Make the housing for a small motor that spins a spray disc at up to 10,000 rpm under a drone's arm. Datum: centre of its top face.

On top lies a 10 mm wide hanger strip, clamped by the hexagon of an M6 valve. The valve screws into a steel bush on the axis: 9.03 mm outside, with a flange 11.8 mm across and 1.5 mm thick at its lower end. The bush is 13.2 mm long, ends 0.3 mm below the top face, and its flange is level with the motor's mounting face.

The motor is 22.96 mm across and 16 mm high, with a fixed base 3 mm thick and two M2 threads 16 mm apart. A 3 mm feed tube from the bush runs through its 4 mm hollow shaft and must never touch. The motor's lead leaves the base sideways, in line with the two threads, with a 7 x 5 mm plug on it. Spray mist all round; 800 a year.

Everything hangs on the feed tube's 0.5 mm of clearance, so the bush's seat and the motor's seat must be concentric. Both are turned in one chucking, in 6061-T6, then the head is drilled and anodised.

The roof is 13.5 mm thick, the bush's length plus the 0.3 mm that lets the valve clamp the strip on the head and not on the bush. The bush is pressed into a 9 mm bore, with its flange in a 12 mm recess. A 23 mm recess, 2 mm deep, centres the motor with 0.04 mm of play.

Below that the bore opens to 26 mm, 1.5 mm clear of the motor's turning bell, inside a 30 mm skirt with a 2 mm wall. Two 2.4 mm holes let long M2 screws down from the top, outside the strip.

A 9 mm side hole, 16 mm down, opens on the fixed base. It passes the plug. Its lower edge reaches past the base, so a bush in the hole has to hold the lead clear of the bell.

CAD program (FreeCAD, mm):

```python
"""Atomizer head. The motor's pilot and the bush's seat are cut in one chucking."""

import FreeCAD as App
import Part
from FreeCAD import Vector

HEAD_D, HEAD_H, HEAD_BORE, HEAD_ROOF = 30, 28, 26, 13.5
HEAD_WIRE_Z, HEAD_WIRE_D, HEAD_WIRE_DEPTH = 16, 9, 4  # opens on the motor's fixed base; the plug passes before the split bush goes in
SPINNER_D = 23
SPINNER_SCREW = 8
SPINNER_PILOT = 2
BUSH_D = 9
BUSH_RECESS = 12
BUSH_FLANGE_T = 1.5
CLEAR = {2: 2.4, 3: 3.4, 4: 4.5, 5: 5.5, 6: 6.4}
LEAD_IN = 0.4
DRILL_POINT = 0.3  # of the diameter
OVERCUT = 1


def profile(*points):
    """Half of a round piece's section, as (radius, z)."""
    corners = [Vector(r, 0, z) for r, z in points]
    return Part.Face(Part.makePolygon(corners + corners[:1]))


HEAD_SKIRT = [(HEAD_D / 2 - 1, -HEAD_H), (HEAD_D / 2, 3 - HEAD_H)]
HEAD_SHOULDER = [(HEAD_D / 2, -1.5), (HEAD_D / 2 - 1.5, 0)]
HEAD_INSIDE = [(HEAD_BORE / 2, -HEAD_H), (HEAD_BORE / 2, -HEAD_ROOF - SPINNER_PILOT), (SPINNER_D / 2 + LEAD_IN, -HEAD_ROOF - SPINNER_PILOT),
               (SPINNER_D / 2, LEAD_IN - HEAD_ROOF - SPINNER_PILOT), (SPINNER_D / 2, -HEAD_ROOF)]

recess = BUSH_FLANGE_T - HEAD_ROOF
wire = App.Placement(Vector(-HEAD_D / 2, 0, -HEAD_WIRE_Z), App.Rotation(Vector(0, 1, 0), 90))

head = profile(*HEAD_INSIDE[::-1], *HEAD_SKIRT, *HEAD_SHOULDER, (BUSH_D / 2, 0), (BUSH_D / 2, recess), (BUSH_RECESS / 2, recess),
               (BUSH_RECESS / 2, -HEAD_ROOF)).revolve(Vector(0, 0, 0), Vector(0, 0, 1), 360)
for x in (-SPINNER_SCREW, SPINNER_SCREW):
    head = head.cut(Part.makeCylinder(CLEAR[2] / 2, HEAD_H + 2 * OVERCUT, Vector(x, 0, -HEAD_H - OVERCUT)))

drilled = profile((0, -OVERCUT), (HEAD_WIRE_D / 2, -OVERCUT), (HEAD_WIRE_D / 2, HEAD_WIRE_DEPTH),
                  (0, HEAD_WIRE_DEPTH + DRILL_POINT * HEAD_WIRE_D)).revolve(Vector(0, 0, 0), Vector(0, 0, 1), 360)
head = head.cut(drilled.transformed(wire.toMatrix()))  # for the motor's lead, and its plug

result = head
Part.show(result)
```
